- Sets the height of one leg of a heavy table.
- Lower neighbour: a foot disc 20 mm thick with an 18 mm through hole, countersunk at 90° and 5 mm deep in the sole. The two become one piece. Datum: the disc's top face.
- Upper neighbour: a leg end with an M30 x 2 thread 35 mm long. It starts 3 mm above the datum at the normal setting, and the leg is hollow above it.
- Travel: 40 mm upward from there, with the leg's whole thread still engaged. The user must see when that limit is reached.
- Load: 20 kN, up to 22.5 mm off axis.
- A brass-tipped screw presses on the thread to lock it.
- Four per table, 1,200 a year.

Length follows from adding up the travel: 3 mm gap, 40 mm of levelling and 35 mm of thread make 78 mm. I make the threaded part 80 mm, which leaves room for the 1.5 mm lead chamfer.

The off-centre load gives 450 N m. At the thread's 27.5 mm root that is about 219 MPa in bending plus 34 MPa in compression. S355 holds this and welds well to the disc.

A groove 3 mm wide ends 43 mm above the disc, so it is fully in sight at 40 mm of travel. Its 28.6 mm diameter only takes off the thread crests and stays above the root, so it doesn't weaken the stem.

Below the thread, a 17.8 mm spigot enters the disc and stops at the countersink, where the weld goes. The shoulder above it takes the thrust. All of it is turned and threaded in one set-up, so thread and shoulder run true.

CAD program (build123d, mm):

```python
"""Foot stem."""

from build123d import *

FOOT_THREAD = 30
THREAD_LEAD = 1.5
FOOT_H = 20
FOOT_GAP = 3
STEM_L, LEVELLING = 80, 40  # the leg's whole thread stays engaged
MARK_D, MARK_W = 28.6, 3  # groove that comes into sight at the end of the levelling
SPIGOT_D = 17.8
WELD_VEE = 5

with BuildPart() as stem:
    with BuildSketch(Plane.XZ) as section:
        Rectangle(FOOT_THREAD / 2, STEM_L, align=Align.MIN)
        chamfer(section.vertices().group_by(Axis.X)[-1], THREAD_LEAD)
        Rectangle(SPIGOT_D / 2, FOOT_H - WELD_VEE, align=(Align.MIN, Align.MAX))
        with Locations((MARK_D / 2, FOOT_GAP + LEVELLING)):
            Rectangle(FOOT_THREAD, MARK_W, align=(Align.MIN, Align.MAX), mode=Mode.SUBTRACT)
    revolve(axis=Axis.Z)

result = stem.part
```
